- Fixed half of the hinge of an equipment hatch on an unmanned aeroplane's nose. It also backs the skin under the airspeed probe's base.
- Datum: the hinge axis, which runs across the aeroplane 69 mm behind the nose's tip. The skin there rises aft at about 29°; its outside lies 13 mm from the axis.
- The hatch hangs on two curved arms, 16 wide and 10 thick, 20 mm either side of the centre plane. They turn on a 3 mm pin, 104 long.
- The hatch opens 90° and must stop there. Someone may push its far edge, 390 mm from the pin, with 20 N.
- The probe's base has an 8 mm peg on the centre line, 40 mm behind the tip. Its four 2.2 mm screws stand at 25 and 54 mm, 14 mm to either side.
- The skin is 2.4 mm thick and curved both ways. 120 a year.

The top of this block must follow a doubly curved skin, while slots, pin bore and screw holes point different ways. Sintered PA12 makes that in one piece without tools.

The block is 78 mm long and up to 104 mm wide, so the pin is held in a middle web and two outer lugs, each over 23 mm wide. The arms run in slots of 16.6 mm, open below and aft.

At 90° the root of each arm lies flat under its slot's roof, 0.25 mm away, and stops there. A 20 N push gives 7.8 N·m, or about 140 N on each roof at 28 mm from the pin. The skin bonded above backs the roof.

Eight screws through the skin hold the solid front part, besides the bond. That part also takes the probe's four screws, in 1.8 mm pilots, and an 8.3 mm hole for its peg.

The part in build123d (millimetres):

```python
"""Nose hinge bracket. A block under the fixed skin. The necks swing in its slots, whose roofs stop them.

X runs aft from 3 mm ahead of the nose's tip, Y to the right, Z up from the belly.
The hinge axis lies at x = 72, z = 198, and the block is tilted 27 degrees about it.
"""

import math
from functools import cache
from build123d import *

SIDES = (1, -1)  # right, left
GLUE = 0.15  # bond line
SMALL_PILOT = 1.8
SMALL_DEPTH = 11
HALF_WIDTH, KEEL, NOSE_FLOOR, CORNER = 85, 2, 45, 32
POD_WALL = 2.4
DRAFT, RIDGE = 1.5, 4  # top and keel fall away from the seam, so that each half leaves its mould
POD_ROWS = (
    (3, 23, 131, 155, 9), (5, 30, 121, 164, 13), (11, 39, 108, 173, 18), (21, 48, 95, 182, 22), (35, 56, 80, 191, 25),
    (55, 64, 65, 203, 27), (80, 70, 54, 217, 29), (120, 75, 47, 235, 31), (175, 79, NOSE_FLOOR, 254, CORNER),
    (240, 82, NOSE_FLOOR, 271, CORNER), (310, 84, NOSE_FLOOR, 284, CORNER), (380, HALF_WIDTH, 44, 293, CORNER),
    (420, HALF_WIDTH, 41, 297, CORNER), (445, HALF_WIDTH, 30, 299, CORNER), (470, HALF_WIDTH, 14, 301, CORNER),
    (495, HALF_WIDTH, 4, 303, CORNER), (525, HALF_WIDTH, KEEL, 305, CORNER), (565, HALF_WIDTH, KEEL, 310, CORNER),
    (607, HALF_WIDTH, KEEL, 320, CORNER), (655, HALF_WIDTH, KEEL, 336, CORNER), (705, HALF_WIDTH, KEEL, 353, CORNER),
    (760, HALF_WIDTH, KEEL, 369, CORNER), (820, HALF_WIDTH, KEEL, 380, CORNER), (880, HALF_WIDTH, KEEL, 385, CORNER),
    (950, HALF_WIDTH, KEEL, 389, CORNER), (1000, HALF_WIDTH, KEEL, 392, CORNER), (1045, HALF_WIDTH, KEEL, 393, CORNER),
    (1100, 83, KEEL, 393, CORNER), (1150, 75, KEEL, 393, CORNER), (1195, 58, 3, 393, 30), (1225, 41, 8, 393, 26),
    (1245, 26, 15, 393, 19), (1257, 15, 21, 393, 12), (1263, 9, 25, 393, 7), (1265, 6, 27, 393, 4))
NOSE_SEAM = 508
OVERRUN = 20  # a mould runs on past an open end
BRACKET_SCREWS = [(x, s * 31) for s in SIDES for x in (47, 52, 57, 62)]
PITOT_SCREWS = [(x, s * 14) for s in SIDES for x in (28, 57)]
PITOT_PEG_X = 43
PITOT_PEG_D = 8
NOSE_HINGE = Location((72, 0, 198), (0, -27, 0))
NECK_R, NECK_T, NECK_W, NECK_Y = 36, 10, 16, 20
HINGE_PIN_D = 3
HINGE_PIN_L = 104


def at(point, z_dir, x_dir=None):
    return Plane(origin=point, x_dir=x_dir, z_dir=z_dir).location


def block(x0, x1, y0, y1, z0, z1):
    return Solid.make_box(x1 - x0, abs(y1 - y0), z1 - z0, Plane((x0, min(y0, y1), z0)))


def faired(column, x):
    """A column of POD_ROWS at x, on a curve that never overshoots its rows."""
    xs, vs = [r[0] for r in POD_ROWS], [r[column] for r in POD_ROWS]
    x = min(max(x, xs[0]), xs[-1])
    k = min(sum(v <= x for v in xs), len(xs) - 1) - 1
    rate = lambda i: (vs[i + 1] - vs[i]) / (xs[i + 1] - xs[i])
    blend = lambda p, q: 2 * p * q / (p + q) if p * q > 0 else 0
    p, q = blend(rate(max(k - 1, 0)), rate(k)), blend(rate(k), rate(min(k + 1, len(xs) - 2)))
    h = xs[k + 1] - xs[k]
    t = (x - xs[k]) / h
    return (1 + 2 * t) * (1 - t) ** 2 * vs[k] + t * (1 - t) ** 2 * h * p + t * t * (3 - 2 * t) * vs[k + 1] + t * t * (t - 1) * h * q


def pod_profile(x, inset=0):
    """Half width, keel, top and corner radius at x, inset under the skin."""
    ring = [(x + inset * math.cos(math.radians(a)), inset * math.sin(math.radians(a))) for a in range(0, 181, 10)]
    return (min(faired(1, u) - d for u, d in ring), max(faired(2, u) + d for u, d in ring),
            min(faired(3, u) - d for u, d in ring), faired(4, x) - inset)


def fall(column, x):
    """How steeply the keel or the top falls away from the seam at x."""
    slope = (faired(column, x + 2) - faired(column, x - 2)) / 4
    return math.tan(math.radians(DRAFT)) * min(math.hypot(1, slope), 4)


def pod_outline(x, half, keel, top, radius, flare=0):
    """The pod's section, drawn flat. With flare its sides widen downward, as they do in a hatch's mould."""
    under, over = fall(2, x), fall(3, x)
    radius = min(radius, half - 1, (top - keel - half * (under + over)) / 2 - 0.5)
    side = [(half + flare * (top - radius - z), z) for z in (keel + half * under, top - half * over)]
    with BuildSketch() as outline:
        Polygon((0, keel), *side, (0, top), *[(-y, z) for y, z in side[::-1]], align=None)
        fillet([v for v in outline.vertices() if abs(v.X) > 0.1], radius)
        for z, slope in ((keel, under), (top, over)):
            fillet(outline.vertices().sort_by_distance((0, z, 0))[0], min(RIDGE, (half - radius) / 3) / slope)
    return outline.sketch


def pod_section(x, *profile):
    return Plane.YZ.offset(x) * pod_outline(x, *profile)


def pod_stations(start, end, inset):
    """The rows' stations and those halfway between them; a closed end moves in by inset."""
    rows = [r[0] for r in POD_ROWS]
    xs = sorted({*rows, *((a + b) / 2 for a, b in zip(rows, rows[1:]) if b - a > 10)})
    xs = [start, *(x for x in xs if start + (5 if start > rows[0] else 0) < x < end - (5 if end < rows[-1] else 0)), end]
    return [x + inset * (max(0, 1 - (x - rows[0]) / 30) - max(0, 1 - (rows[-1] - x) / 30)) for x in xs]


@cache
def nose_body(inset=0):
    with BuildPart() as body:
        loft([pod_section(x, *pod_profile(x, inset)) for x in pod_stations(POD_ROWS[0][0], NOSE_SEAM + OVERRUN, inset)])
    return body.part


@cache
def pod_body(inset=0):
    with BuildPart() as body:
        loft([pod_section(x, *pod_profile(x, inset)) for x in pod_stations(NOSE_SEAM - OVERRUN, POD_ROWS[-1][0], inset)])
    return body.part


LINING = POD_WALL + GLUE


def on_skin(start, toward):
    """Where a line meets the pod's skin; z points out of it and x aft."""
    body = nose_body() if start[0] < NOSE_SEAM else pod_body()
    point, normal = min(body.find_intersection_points(Axis(start, toward)), key=lambda hit: (hit[0] - Vector(start)).length)
    return at(point, normal, Vector(1, 0, 0) - normal * normal.X)


@cache
def on_top(x, y):
    return on_skin((x, y, 500), (0, 0, -1))


def tops(points):
    return [on_top(*p) for p in points]


def bores(places, d, depth, above=1):
    """Holes down from the faces at those places."""
    return [place * Solid.make_cylinder(d / 2, depth + above, Plane.XY.offset(-depth)) for place in places]


def pilots(places, through=False):
    return bores(places, SMALL_PILOT, SMALL_DEPTH + 3 * through)


with BuildPart() as bracket:
    add(NOSE_HINGE * block(-50, NECK_R - 8, -HINGE_PIN_L / 2, HINGE_PIN_L / 2, -7, 25))
    add(nose_body(LINING), mode=Mode.INTERSECT)
    add([NOSE_HINGE * block(-NECK_T / 2 - 0.6, 40, s * (NECK_Y - NECK_W / 2 - 0.3), s * (NECK_Y + NECK_W / 2 + 0.3), -10, NECK_T / 2 + 0.25)
         for s in SIDES], mode=Mode.SUBTRACT)
    add(bores([NOSE_HINGE * Rot(90, 0, 0)], HINGE_PIN_D + 0.1, 80, 80) + pilots(tops(BRACKET_SCREWS + PITOT_SCREWS)), mode=Mode.SUBTRACT)
    add(bores(tops([(PITOT_PEG_X, 0)]), PITOT_PEG_D + 0.3, 25), mode=Mode.SUBTRACT)

result = bracket.part
```
